- Closes the lower end of a buoy's removable electronics cartridge, and leads it into its guide when it is lowered by hand.
- Datum: the lower end of the cartridge's body, a PVC pipe 88.9 mm outside. Its bore varies from 76.4 to 78.1 mm.
- Three M3 x 16 countersunk screws come in through the pipe, 5 mm above datum, at 75, 195 and 315 degrees.
- Two aluminium bars stand on the part, their feet 10 mm above datum. Each foot is 2 mm thick and held by a 3.5 x 13 mm tapping screw, at x = -26 and x = 26, y = 9.
- The bars carry batteries and boards, about 0.7 kg in all. The cartridge hangs by its top; allow 5 g when it drops into its seat.
- The guide's bore is 90 mm, with a funnel on top.
- Dry inside. Ten a year.

Stock pipe varies in bore, so the spigot is made 76.2 mm across and enters even the narrowest. It is 10 mm long, and the three screws sit at half its length. With the pipe's 5.5 mm wall, each screw has about 9.6 mm of thread in the PVC, over three diameters. At 5 g the 0.7 kg weighs 34 N, or 11 N on each screw.

Below the pipe a 4 mm flange takes the pipe's end. It is 88 mm across, slightly less than the pipe, so it can't catch in the guide. A 3 mm chamfer on its lower edge makes the nose that finds the funnel.

Flange and spigot give 14 mm of material under the bars, enough for the 11 mm that their screws reach. Their pilot holes are 2.8 mm. A 20 mm hole goes through the middle.

PVC mills easily, and one blank makes the whole part.

The model, in CadQuery:

```python
"""Cartridge base."""

from math import cos, radians, sin
import cadquery as cq

DISC_R, DISC_FLANGE, DISC_NOSE = 44, 4, 3
DISC_SPIGOT_R, DISC_SPIGOT = 38.1, 10  # for a bore that may be 76.4 to 78.1 across
BASE_SCREWS = (75, 195, 315)
BODY_SCREW_IN = 5
M3 = 3
BAR_X = 26
BAR_SCREW_Y = 9
BAR_PILOT = 2.8


def polar(r, angle, z=0):
    return (r * cos(radians(angle)), r * sin(radians(angle)), z)


def radial(r, angle, z):
    """A plane on a round wall, looking outward."""
    return cq.Plane(origin=polar(r, angle, z), xDir=(0, 0, 1), normal=polar(1, angle))


DISC_TAP, BASE_HOLE_D = 11.5, 20

base = (
    cq.Workplane("XZ")
    .polyline([
        (0, -DISC_FLANGE),
        (DISC_R - DISC_NOSE, -DISC_FLANGE),
        (DISC_R, DISC_NOSE - DISC_FLANGE),
        (DISC_R, 0),
        (DISC_SPIGOT_R, 0),
        (DISC_SPIGOT_R, DISC_SPIGOT - 0.5),
        (DISC_SPIGOT_R - 0.5, DISC_SPIGOT),
        (0, DISC_SPIGOT),
    ])
    .close()
    .revolve(360, (0, 0, 0), (0, 1, 0))
    .faces(">Z")
    .workplane(origin=(0, 0, 0))
    .hole(BASE_HOLE_D)
    .faces(">Z")
    .workplane(origin=(0, 0, 0))
    .pushPoints([(-BAR_X, BAR_SCREW_Y), (BAR_X, BAR_SCREW_Y)])
    .hole(BAR_PILOT)
)

for angle in BASE_SCREWS:
    screw = cq.Workplane(radial(DISC_SPIGOT_R, angle, BODY_SCREW_IN)).circle(M3 / 2).extrude(-DISC_TAP)
    base = base.cut(screw)

result = base
```
